- Carries a hardened forming post at 100 mm above a die's deck, at a station where holes are pierced from above and from the front.
- Datum: x along the post, y along the feed, both from the station's centre; z from the deck.
- Post base: x -170 to 205, y -90 to 90. Four M10 screws come down through it at (-86, ±62) and (156, ±64), and it has 12 mm dowel holes at (-125, 0) and (178, 0).
- Slugs leave the post's base through 16 mm holes at (121, ±15) and 12 mm holes at (58, -58) and (-127, -64). They must fall on through the deck.
- A spring 20 mm across stands on the top at (18, 30).
- From the front (-y), two slides pass over at z 41, to within 116 mm of the axis. Their noses, above z 63, come to 101 mm. Their guides stand on the deck, 40 mm high, and come to 123.5 mm.
- Loads: 60 kN down, and two side punches of 15 kN each.
- Oily. One a year.

The slides decide the shape. A full-height block wide enough for hold-down screws would stand in their way. The riser is therefore stepped: a foot 410 x 244 mm, only 40 mm high, passes 1 mm under the slides and ends 1.5 mm short of their guides, and a body of 375 x 180 mm rises to 100 mm under the post.

It is milled from C45 and its top is ground. Nothing slides on it, so it stays soft enough to drill and ream at any time.

Four M12 screws sit sunk in the foot, with two 12 mm dowels. Together the side punches push with at most 30 kN; over two dowels, 226 mm², that is 133 MPa.

One opening, 30 x 50 mm, takes both crown slugs. Two 14 mm holes continue the 12 mm ones with room to spare. The top has four M10 threads and two dowel holes for the post, and four shallow slots at its edges for prying the post loose. The foot has no threads for eye bolts, since none could be turned in: an M12 ring is 54 mm across and swings 27 mm, and in the middle of the foot's 32 mm ledge the body's wall stands 16 mm from the thread's axis. The riser weighs some 60 kg, and is lifted by M10 eye bolts in the post's four threads while the post is off. These are threaded 18 mm deep, and the eye bolts need 17 mm.

The part in CadQuery (millimetres):

```python
"""Cam riser."""

from math import cos, radians, sin, sqrt
import cadquery as cq

PITCH = {10: 1.5}
TAP_DRILL = {10: 8.5}
SCREW_CLEAR, SCREW_BORE = 13.5, 20
DOWEL_D, DOWEL_LENGTH, DOWEL_ROOM = 12, 40, 3
SIDES = (1, -1)


def corners(xs, y):
    return [(x, side * y) for x in xs for side in SIDES]


RISER_H, RISER_FOOT_H, RISER_FOOT_X, RISER_FOOT_Y, RISER_R = 100, 40, 205, 122, 8
SHELL_R, SHELL_LEFT, SHELL_RIGHT = 90, -170, 205
OVAL_X = 121
RISER_SEAT = 22
RISER_SCREWS = corners([-185, 185], 106)
RISER_DOWELS = [(-150, -106), (150, 106)]
FORM_DOWELS = [(-125, 0), (178, 0)]
POST_SCREW, POST_SCREW_LENGTH, POST_SEAT = 10, 40, 25
POST_SCREWS = corners([-86], 62) + corners([156], 64)
PRY_SLOTS, PRY_SLOT_DEPTH, PRY_SLOT_R = corners([-83, 53], SHELL_R), 6, 7
SLUG_WAY_R = 10

CAMS = {"Side": (58, 84, 0), "Neck": (-139, 86.5, -30)}  # x, radius, turn
SIDE_HOLE_Z = 14
DROP_BEHIND = 25
DROP_WAY_D = 14
DROPS = [
    (
        x - DROP_BEHIND * sin(radians(turn)),
        -sqrt(radius ** 2 - SIDE_HOLE_Z ** 2) + DROP_BEHIND * cos(radians(turn)),
    )
    for x, radius, turn in CAMS.values()
]


def tapped_holes(work, points, size, engaged):
    """Threaded two pitches deeper than the screw goes, drilled three pitches deeper again."""
    pitch = PITCH[size]
    return (
        work.pushPoints(points).hole(size, engaged + 2 * pitch)
        .pushPoints(points).hole(TAP_DRILL[size], engaged + 5 * pitch)
    )


def opening(width, length, radius):
    """A rounded opening."""
    return cq.Sketch().rect(width, length).vertices().fillet(radius)


# Foot, with its fixing to the shoe
foot = (
    cq.Workplane("XY")
    .rect(2 * RISER_FOOT_X, 2 * RISER_FOOT_Y)
    .extrude(RISER_FOOT_H)
    .edges("|Z").fillet(RISER_R)
    .faces(">Z").workplane(origin=(0, 0, 0))
    .pushPoints(RISER_SCREWS)
    .cboreHole(SCREW_CLEAR, SCREW_BORE, RISER_FOOT_H - RISER_SEAT)
    .pushPoints(RISER_DOWELS)
    .hole(DOWEL_D)
)

# Step, with the pry slots in its long edges
step = (
    cq.Workplane("XY")
    .moveTo((SHELL_LEFT + SHELL_RIGHT) / 2, 0)
    .rect(SHELL_RIGHT - SHELL_LEFT, 2 * SHELL_R)
    .extrude(RISER_H)
    .edges("|Z").fillet(RISER_R)
    .faces(">Z").workplane(origin=(0, 0, 0))
    .pushPoints(PRY_SLOTS)
    .placeSketch(opening(16, 30, PRY_SLOT_R))
    .cutBlind(-PRY_SLOT_DEPTH)
)

# Slug way, drop ways and the seats of the post, whose threads also take the eye bolts
riser = (
    foot.union(step)
    .faces(">Z").workplane(origin=(0, 0, 0))
    .pushPoints([(OVAL_X, 0)])
    .placeSketch(opening(30, 50, SLUG_WAY_R))
    .cutBlind(-RISER_H)
    .pushPoints(DROPS)
    .hole(DROP_WAY_D)
    .pushPoints(FORM_DOWELS)
    .hole(DOWEL_D, DOWEL_LENGTH / 2 + DOWEL_ROOM)
)
result = tapped_holes(riser, POST_SCREWS, POST_SCREW, POST_SCREW_LENGTH - POST_SEAT)
```
